A pinion (module 0.8, 17 teeth, 20°, face 5 mm) lifts a stylus slide through this part, with up to 41 N and thousands of short strokes a day. Put the datum on the pinion's axis with the slide at zero, x toward this part and y up; the slide moves from −11 to +4 mm. The part is held from the front by two M3 screws at (8, −13.5) and (8, −23.5), against the back of a 3 mm strip. Behind it, the pinion's 11 mm hub leaves 5.5 mm of depth. A fixed guide rail reaches out to x = 4.5 and up to y = −32. The part must also press a home switch, whose lever ends at x = 20.8, with a face at y = −13, and hold a thin earth lead near (18, 14.5). Twenty a year; indoors, greased.

The job is wear more than strength: 41 N at a tooth's tip gives only about 26 MPa at its root. Steel C45, blackened and greased, suits the many short strokes over the same few teeth.

The blank is laser-cut, 5 mm thick, which leaves 0.5 mm to the pinion's hub. Holes are then drilled and tapped in a jig, and the teeth are cut from those holes, so that they match the screws. Ten gaps cover the 15 mm stroke with spare at both ends, and each is cut 0.04 mm wider than half the pitch, for backlash.

Below the teeth, the bar's inner edge is at x = 5, so it passes the guide rail with 0.5 mm to spare when the slide is down. Behind the tooth roots 5.2 mm of steel remains.

Two arms save separate parts. One reaches to x = 23.5 with its top face at y = −13, and works the switch. The other is an ear with a 3.4 mm hole, where a cable tie holds the earth lead.

The model, in FreeCAD:

```python
"""Z rack. Lies behind the strip, with z = 5 against it. x = 0 is at the pinion's axis; y = 0 is 69 mm below that axis with the slide at zero, so take 69 from y here to get the brief's y. Its mesh is set in the play of its screws, and greased."""

import math
import FreeCAD as App
import Part
from FreeCAD import Vector

CLEAR = {2: 2.4, 3: 3.4, 4: 4.5, 5: 5.5}
MOTOR_W = 42.3
Y_MOTOR_RISE = 25.5
MOTOR_GAP = 1.2
Z_MOTOR_RISE = Y_MOTOR_RISE + MOTOR_W + MOTOR_GAP
MODULE, PINION_TEETH, PRESSURE_ANGLE, BACKLASH = 0.8, 17, 20, 0.04
PINION_R, TOOTH_PITCH, ADDENDUM, DEDENDUM = MODULE * PINION_TEETH / 2, math.pi * MODULE, MODULE, 1.25 * MODULE
RACK_T, RACK_INNER, RACK_BACK, RACK_BOTTOM, RACK_STEP, RACK_TOP, RACK_R = 5, 5, 13, 42, 58, 87.5, 0.8
RACK_GAPS = [Z_MOTOR_RISE + PINION_R * math.radians(90 % (360 / PINION_TEETH)) + k * TOOTH_PITCH for k in range(-3, 7)]
DOG_TO, DOG_TOP, DOG_H, RACK_EAR_TO, RACK_EAR_H = 23.5, 56, 6, 17.5, 8
RACK_TIE_HOLE = (RACK_EAR_TO - RACK_EAR_H / 2, RACK_TOP - RACK_EAR_H / 2)
PAD_PITCH = 10
PAD_AT = (8, 50.5)
PAD_HOLES = [(PAD_AT[0], PAD_AT[1] + s * PAD_PITCH / 2) for s in (1, -1)]


def prism(points):
    """A plate of the rack's thickness with the given outline."""
    corners = [Vector(x, y, 0) for x, y in points]
    return Part.Face(Part.makePolygon(corners + corners[:1])).extrude(Vector(0, 0, RACK_T))


def rack_blank():
    """A bar with a foot for its screws, a dog for the home switch and an ear for the earth lead's tie."""
    tips, dog, ear = PINION_R - ADDENDUM, DOG_TOP - DOG_H, RACK_TOP - RACK_EAR_H
    blank = prism([(RACK_INNER, RACK_BOTTOM), (RACK_BACK, RACK_BOTTOM), (RACK_BACK, dog), (DOG_TO, dog), (DOG_TO, DOG_TOP), (RACK_BACK, DOG_TOP), (RACK_BACK, ear), (RACK_EAR_TO, ear),
                   (RACK_EAR_TO, RACK_TOP), (tips, RACK_TOP), (tips, RACK_STEP + tips - RACK_INNER), (RACK_INNER, RACK_STEP)])
    return blank.makeFillet(RACK_R, [e for e in blank.Edges if e.BoundBox.ZLength > RACK_T / 2])


blank = rack_blank()
flank = lambda u: (TOOTH_PITCH / 2 + BACKLASH) / 2 + (PINION_R - u) * math.tan(math.radians(PRESSURE_ANGLE))
tip, root = PINION_R - ADDENDUM, PINION_R + DEDENDUM
cuts = [prism([(tip, v - flank(tip)), (root, v - flank(root)), (root, v + flank(root)), (tip, v + flank(tip))]) for v in RACK_GAPS]
for x, y in PAD_HOLES:
    cuts.append(Part.makeCylinder(3 / 2, RACK_T + 2, Vector(x, y, -1)))  # M3
cuts.append(Part.makeCylinder(CLEAR[3] / 2, RACK_T + 2, Vector(*RACK_TIE_HOLE, -1)))

result = blank.cut(cuts)
Part.show(result)
```
